Four ultrasonic sensors watch for people in front of a serving robot. They need a common mount that fills a window in the robot's front skin.

The window is 323 x 59 mm with 6.5 mm corners; its middle is the datum. The skin is 3 mm thick and curves round level with an outside radius of 277 mm, leaning back about 3 degrees.

The sensors sit 52 and 140 mm to each side, on the window's centre line. Each must look square out of the skin, so that together they cover a fan. A sensor is a 22 mm long cylinder in a rubber sleeve, 20.6 mm across, with a front collar of 23 x 2 mm; it is pushed in from outside and must stay in by itself. Expect kicks, chair legs and a damp cloth. 200 a year.

Four bores in four directions through a curved face would need a mould with several slides. Sintered PA12 gives them directly, and dyed black it needs no paint.

The face follows the skin's curve and stands 1 mm proud of it. Behind the skin a flange reaches 7 mm past the visible face all round, 2.3 mm thick, with 0.2 mm for glue. A kick pulls this flange away from the skin, so the glue has to hold it, and the flange spreads that load all round.

Each sensor has a 20 mm bore, so its sleeve is squeezed by 0.6 mm and grips. A 27 mm boss guides it for about 12 mm. The bores stand square to the skin, which turns the outer pair about 30 degrees and the inner pair about 11. A shallow 25 mm recess seats each collar. Between the bosses the face is thinned to 2.5 mm.

The model, in FreeCAD:

```python
"""Sensor band. The origin lies on the floor under the middle of the robot, which faces -y, with z up; the middle of the window, on the skin's outside, is at (0, -293.4, 209)."""

import math

import FreeCAD as App
import Part
from FreeCAD import Vector

WALL = 3  # formed ABS
BOND = 0.2  # elastic glue line
FLARE = 0.15  # slope of a forming tool beyond the trim line
FRONT = [(70, -299, 192, -220), (140, -297, 191, -220), (250, -291, 186, -220), (350, -286, 183, -220), (450, -279, 179, -219), (550, -268, 169, -219), (620, -258, 156, -219), (690, -247, 134, -219), (760, -238, 115, -219), (850, -233, 109, -218), (900, -229, 108, -213), (950, -221, 109, -205), (989, -214, 114, -197)]
CHEST_R = 58
CHEST_TURN = (10, 83)
SENSOR_BAND, SENSOR_BAND_Z = (322, 58, 6), 209  # width, height, corner radius
SONAR_D, SONAR_X = 20, (-140, -52, 52, 140)
FLANGE = 7  # by which a printed fitting is bonded behind its window


def eased(table, z):
    """The row of a table at height z, on curves that pass through its rows and never overshoot them."""
    k = min(max(sum(r[0] <= z for r in table) - 1, 0), len(table) - 2)
    rate = lambda j, i: (table[j + 1][i] - table[j][i]) / (table[j + 1][0] - table[j][0])

    def slope(j, i):
        p, q = rate(max(j - 1, 0), i), rate(min(j, len(table) - 2), i)
        return 2 * p * q / (p + q) if p * q > 0 else 0

    h = table[k + 1][0] - table[k][0]
    t = (z - table[k][0]) / h
    return [(1 + 2 * t) * (1 - t) ** 2 * table[k][i] + t * (1 - t) ** 2 * h * slope(k, i) + t * t * (3 - 2 * t) * table[k + 1][i] + t * t * (t - 1) * h * slope(k + 1, i) for i in range(1, len(table[0]))]


def spaced(a, b, count):
    return [a + (b - a) * k / (count - 1) for k in range(count)]


def grown(size, by):
    return size[0] + 2 * by, size[1] + 2 * by, size[2] + by


def window(size, z, y, x=0):
    """A rounded rectangle at height z, drawn through the range y."""
    w, h, r = size
    box = Part.makeBox(w, y[1] - y[0], h, Vector(x - w / 2, y[0], z - h / 2))
    return box.makeFillet(r, [e for e in box.Edges if e.BoundBox.YLength > 1])


def longer(a, m, b, extra):
    """Start, middle and end of the level arc through a, m and b, carried on at both ends."""
    circle = Part.Circle(a, m, b)
    angle = math.copysign(math.degrees(extra / circle.Radius), (a - m).cross(m - b).z)
    centre = circle.Center
    turn = App.Rotation(Vector(0, 0, 1), angle)
    return centre + turn.inverted().multVec(a - centre), m, centre + turn.multVec(b - centre)


def bulge(arcs, inset, inward, depth):
    """A solid lofted through level arcs, moved in by inset square to its skin, and closed by drafted sides and a flat back at depth along inward."""
    wires = []
    for k, row in enumerate(arcs):
        centre = Part.Circle(*row).Center
        radial = [(p - centre).normalize() for p in row]
        rise = [b - a for a, b in zip(arcs[max(k - 1, 0)], arcs[min(k + 1, len(arcs) - 1)])]
        lean = [math.atan2(-d.dot(r), d.z) for d, r in zip(rise, radial)]
        drop = inset * math.sin(lean[1])
        a, m, b = (p - r * ((inset - drop * math.sin(t)) / math.cos(t)) - Vector(0, 0, drop) for p, r, t in zip(row, radial, lean))
        c, d = (p + (inward + (p - q).normalize() * FLARE) * (depth - p.dot(inward)) for p, q in ((b, a), (a, b)))
        wires.append(Part.Wire([Part.Arc(a, m, b).toShape(), Part.makeLine(b, c), Part.makeLine(c, d), Part.makeLine(d, a)]))
    return Part.makeLoft(wires, True, False, False, 8)


def shell_arc(table, z, recede=0.0):
    middle, x, y = eased(table, min(z, table[-1][0]))
    row = longer(Vector(-x, y, z), Vector(0, middle, z), Vector(x, y, z), 45)
    centre = Part.Circle(*row).Center
    return [p + (centre - p).normalize() * recede for p in row]


def on_shell(table, x, z):
    """The place on the front or back shell, with its z pointing out of the skin."""

    def point(x, z):
        circle = Part.Circle(*shell_arc(table, z))
        return Vector(x, circle.Center.y + math.copysign(math.sqrt(circle.Radius**2 - x**2), table[0][1]), z)

    across, up = point(x + 1, z) - point(x - 1, z), point(x, z + 1) - point(x, z - 1)
    out = across.cross(up) * -math.copysign(1, table[0][1])
    return App.Placement(point(x, z), App.Rotation(Vector(0, 0, 1), out))


def front_body(inset=0.0):
    top, (start, end) = FRONT[-1][0], map(math.radians, CHEST_TURN)
    upright = [shell_arc(FRONT, z) for z in (*spaced(FRONT[0][0], top - 70, 26), top - 45, top - 25, top - 10)]
    turned = [shell_arc(FRONT, top + CHEST_R * (math.sin(t) - math.sin(start)), CHEST_R * (math.cos(start) - math.cos(t))) for t in spaced(start, end, 11)]
    return bulge(upright + turned, inset, Vector(0, 1, 0), -60)


def cylinders(places, d, depth):
    """Cylinders down the z of each place."""
    cylinder = Part.makeCylinder(d / 2, depth, Vector(0, 0, -depth))
    return [cylinder.transformed(place.toMatrix()) for place in places]


def lifted(places, by):
    return [place * App.Placement(Vector(0, 0, by), App.Rotation()) for place in places]


def sonar_places():
    return lifted([on_shell(FRONT, x, SENSOR_BAND_Z) for x in SONAR_X], 0.3)


part = front_body(-1).common(window(SENSOR_BAND, SENSOR_BAND_Z, (-320, -200)))
part = part.fuse(front_body(WALL + BOND).common(window(grown(SENSOR_BAND, FLANGE), SENSOR_BAND_Z, (-320, -200))))
part = part.cut(front_body(WALL + 2.5))
part = part.cut(front_body(1.5).common(window(grown(SENSOR_BAND, -2.5), SENSOR_BAND_Z, (-320, -200))))
part = part.fuse(cylinders(lifted(sonar_places(), -0.5), SONAR_D + 7, 12))
part = part.cut(cylinders(lifted(sonar_places(), 2), SONAR_D + 5, 2))
part = part.cut(cylinders(sonar_places(), SONAR_D, 20))

result = part.removeSplitter()
Part.show(result)
```
